Twenty a year are needed of the front panel that hides the lifting screw of a column between its deck and its top plate, 1,540 mm apart. Measured from the column's centre line at the deck, with x to the front, it lies against two cross battens whose front faces are at x = 75, one at each end and 36 mm high, each with two M6 threads at mid-height, at y = ±97; on both sides a 4 mm lug slides up and down over most of the height with its inner face at y = ±120, and a moving plate passes in front at x = 87. With the lift at its lowest, a grease gun must reach, through a 25 mm hole in that plate, a nipple behind the panel at y = 50, 765 mm up; the air is dusty, and the panel is wiped daily.

Between two moving lugs and a moving plate there is room only for something thin and flat. I take 1.5 mm 304 sheet, cut by laser and not folded: a folded edge would need depth right beside the lugs.

- It is 238 mm wide, which leaves 1 mm to each lug, and 1,538 mm high, with 1 mm free at top and bottom.
- Four holes for M6 panel screws lie at y = ±97, at mid-height of the battens. The front face is 10.5 mm behind the moving plate, enough for low screw heads.
- A 25 mm hole at the nipple lets the grease coupling through, so nobody has to take the panel off for greasing.

The long edges are free, because the lugs need the gaps. A hand can therefore push the middle of the panel in a little; I accept that for a cover that carries nothing.

The model, in FreeCAD:

```python
"""Centre panel.

The origin is the middle of its back face, 75 mm in front of the column's centre line and 770 mm above the deck.
The heights among the constants count from the floor, 220 mm below the deck's top.
"""

import FreeCAD as App
import Part
from FreeCAD import Vector

CLEARANCE = {3: 3.4, 4: 4.5, 5: 5.5, 6: 6.6, 8: 9, 10: 11, 12: 13.5}
TUBE_H = 100
BASE_BOTTOM = 118
BASE_TOP = BASE_BOTTOM + TUBE_H
BASE_SHEET = 2
DECK_Z = BASE_TOP + BASE_SHEET
TOP_Z = 1760
POST = 45
POST_Y = (147.5, 277.5)
POST_L = TOP_Z - DECK_Z
GAP_Y = (119, POST_Y[0] - POST / 2)  # the lift lugs come out here
PANEL_T = 1.5
PANEL_GAP = 1
BATTEN_H = 36
BATTEN_PANEL_Y = 97
LIFT_Z = 930
LIFT_H = 150
LIFT_TOP = LIFT_Z + LIFT_H / 2
SCREW_Y = 50
CARRIER_H = 40
NUT_Z = LIFT_TOP - CARRIER_H
GREASE_Z, GREASE_WAY = NUT_Z + CARRIER_H / 2, 25  # at the lowest lift a grease gun reaches the nut through lift plate and panel
X = Vector(1, 0, 0)


def both(half):
    return (-half, half)


panel_h = POST_L - 2 * PANEL_GAP
panel = Part.makeBox(PANEL_T, 2 * GAP_Y[0], panel_h, Vector(0, -GAP_Y[0], -panel_h / 2))

holes = [
    Part.makeCylinder(CLEARANCE[6] / 2, PANEL_T, Vector(0, y, z), X)
    for y in both(BATTEN_PANEL_Y)
    for z in both((POST_L - BATTEN_H) / 2)
]
holes.append(Part.makeCylinder(GREASE_WAY / 2, PANEL_T, Vector(0, SCREW_Y, GREASE_Z - DECK_Z - POST_L / 2), X))

result = panel.cut(holes)
Part.show(result)
```
